Please design the end stop for the rolling cylinder carriage in a workshop press, at the left end of its travel. It also ties the two head plates together, whose inner faces are 204 mm apart. Heights are from the head plates' lower edge, widths from the plane midway between them.

- The carriage hangs on square axles, 20 mm high, centred at 45 mm. The axle's face must stop 255 mm left of the press's middle.
- The axle's square part reaches 83.3 mm to each side. Beyond it, from 83.5 mm, are rollers with 36 mm flanges on the same centre; at the stop they run past its face.
- The carriage plate's top is at 28 mm and rises 2 mm during pressing. It reaches 10 mm past the axle's face.
- Carriage and cylinder weigh an estimated 44 kg and are pushed by hand. No pressing force arrives here.
- The stop at the right end holds the work lamp by its M10x1 stud, 65 mm high and midway between the head plates. This stop gets the same clearance hole, which stays empty.

Quantity: 600 a year.

The stop has to meet the axle yet let the rollers pass beside it and the carriage plate under it. That gives a T shape: a 204 mm wide crossbar from 68 to 125 mm high, welded to both head plates, with a tongue hanging from it.

The tongue is 161 mm wide, which leaves 3 mm to each roller flange. It reaches down to 33 mm, so it covers the axle's whole height from 35 to 55 and still clears the carriage plate by 3 mm when that has risen. The crossbar's shoulders stand 5 mm above the roller flanges.

The load is only a hand-pushed carriage, so 5 mm of S235 is enough. The plate is flat, laser-cut in one pass, with 3 mm radii on the tongue's corners and a 10.5 mm hole on its centre line. It is powder coated with the welded head.

The part in OpenSCAD (millimetres):

```openscad
// Left cross plate.

$fn = 96;

FACE_Y = 114;
HEAD_Z = 1635;
HEAD_T = 12;
HEAD_IN = FACE_Y - HEAD_T;
BAR_T = 15;
RAIL_Y = HEAD_IN - BAR_T;
CROSS_T = 5;
CROSS_H = 125;
CROSS_SHOULDER = 68;
LAMP_Z = 1700;
PLATE_Z = 1603;
BOSS_T = 60;
ROLLER_FLANGE = 3;
ROLLER_Y = RAIL_Y - 0.5 - ROLLER_FLANGE;

tongue = ROLLER_Y - 3;
low = PLATE_Z + BOSS_T + 5 - HEAD_Z;
corner_r = 3;
eps = 0.1;

// Through holes along z.
module holes(d, places) {
    for (p = places)
        translate([p[0], p[1], -eps])
            cylinder(d = d, h = CROSS_T + 2 * eps);
}

// Wide head above the shoulders, tongue with rounded lower corners below.
module outline() {
    // round the inner corners at the shoulders
    offset(r = -corner_r) offset(delta = corner_r)
        union() {
            translate([-HEAD_IN, CROSS_SHOULDER])
                square([2 * HEAD_IN, CROSS_H - CROSS_SHOULDER]);
            hull() {
                for (side = [-1, 1])
                    translate([side * (tongue - corner_r), low + corner_r])
                        circle(r = corner_r);
                translate([-tongue, CROSS_SHOULDER])
                    square([2 * tongue, 1]);
            }
        }
}

difference() {
    linear_extrude(height = CROSS_T) outline();
    holes(10.5, [[0, LAMP_Z - HEAD_Z]]);
}
```
